A hydraulic cylinder pushes on the upper link of a crane-hung boom through a 50 mm pin. The link's two side plates are 12 mm thick and 166 mm apart inside. The cylinder's eye is only 60 mm wide and sits midway between them, with about 1 mm free at each side. Design the piece that carries the pin at each plate; two make a set, so 50 a year. The peak force is 251 kN along the cylinder, shared equally. A cross plate, 25 mm thick, runs between the side plates behind the pin and can be joined to your part. The pin must slide in from outside, and its keeper lies flat on the plate's outer face.

If the 12 mm plates held the pin alone, each half-load of 126 kN would act 74 mm from the plate's middle. That is 9.3 kNm, or some 760 MPa of bending in a 50 mm pin. The support has to come right up to the eye.

So the boss has a collar 52 mm long inside the plate, which leaves 62 mm for the 60 mm eye. A spigot, 70 mm across and 12 mm long, goes through the plate and ends flush for the keeper. The collar is 80 mm across: its 5 mm step seats against the plate and sets the depth for welding, and its side gives the cross plate something to back.

The bearing length grows from 12 to 64 mm, which lowers the pressure on the bore from 209 to 39 MPa. S355 is enough for that. It is turned from hollow bar, and the pair is line-bored to 50 mm after welding.

The model, in FreeCAD:

```python
"""Rod boss."""

import FreeCAD as App
import Part
from FreeCAD import Vector

LEAD_IN = 1  # chamfer on turned ends and bores
END_PLAY = 1  # between a flange or an eye and its lug
BOSS = {40: 66, 50: 76, 60: 86}  # pin: diameter of the boss in its plate
RAM_BOSS, COLLAR = {**BOSS, 50: 70}, 5  # bosses that have a collar, and how far it stands out all round
UPPER_GAP = 166
UPPER_T = 12
ELBOW_RAM = dict(bore=100, rod=56, tube=115, stroke=525, closed=748, pin=50, eye=90, wide=60, neck=48, base=24, piston=48, gland=50)


def turned(steps, bores=(), start=0, lead_in=LEAD_IN):
    """A turned piece along z: steps and bores as (diameter, length), with its ends chamfered."""
    def side(sizes, way):
        z, points = start, []
        for d, length in sizes:
            points += [(d / 2, z), (d / 2, z + length)]
            z += length
        (r0, z0), (r1, z1) = points[0], points[-1]
        return [(r0 - way * lead_in, z0), (r0, z0 + lead_in), *points[1:-1], (r1, z1 - lead_in), (r1 - way * lead_in, z1)]

    outside = side(steps, 1)
    inside = side(bores, -1) if bores else [(0, start), (0, outside[-1][1])]
    points = [Vector(r, 0, z) for r, z in outside + inside[::-1]]
    profile = Part.Face(Part.makePolygon(points + points[:1]))
    return profile.revolve(Vector(0, 0, 0), Vector(0, 0, 1), 360)


def boss(collar, spigot, d=40):
    """The collar lies below z = 0, against its plate."""
    return turned([(RAM_BOSS[d] + 2 * COLLAR, collar), (RAM_BOSS[d], spigot)], [(d, collar + spigot)], start=-collar)


gap = UPPER_GAP
plate = UPPER_T
ram = ELBOW_RAM

result = boss((gap - ram["wide"]) / 2 - END_PLAY, plate, ram["pin"])
Part.show(result)
```
